Four of these carry a small carriage along cam tracks cut through two acrylic side plates, and keep it centred between them. Distances run outwards from the machine's midplane.

- Track: 12.3 mm wide, through a plate from 33.5 to 38.5 mm. The roller must touch only one wall at a time. At one end the track opens into a pocket over 30 mm wide, where each roller keeps close to one wall.
- Carriage side: at 31.5 mm.
- Pin: fixed, 3.98 mm in diameter, through the whole width.
- On two of the pins another roller, turning the opposite way and free to slide along the pin, begins at 38.5 mm. It must not be touched. On the other two, the pin's 6 mm head begins at 38.2 mm.
- Load: normally below 1 N; 15 N if the carriage jams under the full drive.
- Slow to-and-fro running, unlubricated, with brass dust about.
- 3,200 a year.

Running dry on a steel pin and an acrylic wall asks for acetal, which slides on both without grease. The shape is round throughout, so it is turned from bar in one setting.

The tread is 12 mm, leaving 0.3 mm in the track, so the roller rolls on one wall and doesn't rub on the other. A 4.1 mm bore gives 0.12 mm on the pin. At 15 N the bore carries 15 / (4 × 6.3) = 0.6 MPa, which is little.

A flange of 15 mm by 1.5 mm runs in the 2 mm between carriage and plate. It can't enter the track, and in the pocket it still overlaps the wall by about 1 mm, so it limits the carriage's side play to 0.5 mm each way.

The whole roller is 6.3 mm long. With 0.25 mm at each side of the flange, its outer end lies at 38.05 mm, short of the next roller and of the pin's head. That end has a 0.5 mm chamfer.

The gap alone wouldn't keep the next roller from being touched: both rollers can slide along the pin and close the 0.45 mm between them. So a steel shim washer of 4 × 8 × 0.3 mm goes on each of those two pins, between the rollers. It takes up 0.3 mm of the gap and leaves 0.15 mm free; when the rollers slide together, each meets the washer and not the other.

CAD program (FreeCAD, mm):

```python
"""Track roller."""

import FreeCAD as App
import Part
from FreeCAD import Vector

ROLLER_D = 12
ROLLER_BORE = 4.1
ROLLER_FLANGE = (15, 1.5)
TRACK_ROLLER_L = 6.3


def make_track_roller():
    """Its flange runs between the carriage's side and the side plate.

    z = 0 is the flange's inner face, 31.75 mm from the machine's midplane; z runs outwards.
    On two of the pins a 0.3 mm shim washer lies between its outer end and the next roller.
    """
    (flange_d, flange_t), length = ROLLER_FLANGE, TRACK_ROLLER_L
    flange = Part.makeCylinder(flange_d / 2, flange_t)
    body = Part.makeCylinder(ROLLER_D / 2, length - 0.5 - flange_t, Vector(0, 0, flange_t))
    end = Part.makeCone(ROLLER_D / 2, (ROLLER_D - 1) / 2, 0.5, Vector(0, 0, length - 0.5))
    bore = Part.makeCylinder(ROLLER_BORE / 2, length + 2, Vector(0, 0, -1))
    return flange.multiFuse([body, end]).removeSplitter().cut(bore)


result = make_track_roller()
Part.show(result)
```
